- Turns a camera head at 60°/s with up to 0.8 N m.
- Datum: the pan axis; Z = 0 at the floor's top.
- Pinion: brass, module 1, 18 teeth, 20°, 45 mm away, teeth at Z 21.5–28.5.
- Shaft: 25 mm, ending at Z 23.5, with a 12 mm bore that must stay open for a plug and lead. Three M3 threads on an 18.5 mm circle, at 60°, 180° and 300°.
- The shaft's bearings end at Z 17. Their inner rings, 25 x 28.8, must be clamped from above.
- A fixed ring with a 34 mm hole lies round them; its screw heads reach Z 20.7.
- At 0°: a 6 x 3 magnet at radius 29 faces a sensor at Z 30, and a 3 mm dowel at radius 9.25 reaches Z 36 to turn a slip ring.
- 100 a year.

A distance of 45 mm from an 18-tooth pinion asks for 72 teeth. At 0.8 N m the tooth force is 0.8 / 0.036 = 22 N, so a 6 mm face in 7075 is lightly loaded, and hard anodising guards it against wear. The face lies at Z 22–28, within the pinion's 7 mm, and clears the screw heads by 1.3 mm.

Below the teeth a 28.8 mm hub reaches down to the bearings and touches only their inner rings. The 25.04 mm seat ends 0.2 mm above the shaft, so the three screws press the bearings together before the gear can bottom. A 12.5 mm hole keeps the shaft's bore open.

The magnet's pocket is 3 mm deep, which leaves 2 mm to the sensor. The dowel is pressed into a tight hole between the screws. The blank is turned and its seat bored in one chucking, then the teeth are hobbed.

The model, in CadQuery:

```python
"""Pan gear. Its hub clamps the bearings' inner rings; a magnet in its face marks home, and a dowel turns the slip ring. Both lie at 0 degrees, along +X."""

import math
import cadquery as cq

HUB_H = 17
PAN_MODULE, PAN_TEETH, PAN_GEAR_Z, PAN_FACE = 1, (18, 72), 22, 6
PAN_GEAR_PCD = 18.5
HOME_R = 29
DOG_R = PAN_GEAR_PCD / 2
BACKLASH = 0.06  # of the module, on each wheel
PRESS = 0.02  # by which a seat is tighter than its bearing or dowel
CLEAR = {2.5: 2.9, 3: 3.4, 4: 4.5, 5: 5.5, 6: 6.6, 8: 9}


def teeth(module, count, z=0):
    """A spur gear with 20 degree involute flanks; a tooth points along x."""
    pitch_r, pressure = module * count / 2, math.radians(20)
    base, tip, root = pitch_r * math.cos(pressure), pitch_r + module, pitch_r - 1.25 * module
    middle = (root + tip) / 2

    def involute(r):
        a = math.acos(base / r)
        return math.tan(a) - a

    def half(r):
        return (math.pi / 2 - BACKLASH) * module / (2 * pitch_r) + involute(pitch_r) - involute(r)

    def flank(r, side, k):
        a = 2 * math.pi * k / count + side * half(r)
        return r * math.cos(a), r * math.sin(a)

    outline = cq.Workplane("XY", origin=(0, 0, z)).moveTo(*flank(root, -1, 0))
    for k in range(count):
        outline = (
            outline.threePointArc(flank(middle, -1, k), flank(tip, -1, k))
            .threePointArc(flank(tip, 0, k), flank(tip, 1, k))
            .threePointArc(flank(middle, 1, k), flank(root, 1, k))
            .lineTo(*flank(root, -1, k + 1))
        )
    return outline.close()


PAN_SHAFT_TOP = PAN_GEAR_Z + 1.5

top = PAN_GEAR_Z + PAN_FACE
gear = teeth(PAN_MODULE, PAN_TEETH[1], PAN_GEAR_Z).extrude(PAN_FACE)
hub = cq.Workplane("XY", origin=(0, 0, HUB_H)).circle(14.4).extrude(PAN_GEAR_Z - HUB_H)

result = (
    gear.union(hub)
    .faces("<Z")
    .workplane(origin=(0, 0, HUB_H))
    .hole(25.04, PAN_SHAFT_TOP + 0.2 - HUB_H)
    .faces(">Z")
    .workplane(origin=(0, 0, top))
    .hole(12.5, PAN_FACE)
    .pushPoints([(PAN_GEAR_PCD / 2 * math.cos(a), PAN_GEAR_PCD / 2 * math.sin(a)) for a in map(math.radians, (60, 180, 300))])
    .hole(CLEAR[3], PAN_FACE - 1)
    .pushPoints([(HOME_R, 0)])
    .hole(6.1, 3)
    .pushPoints([(DOG_R, 0)])
    .hole(3 - PRESS, PAN_FACE - 1)
)
```
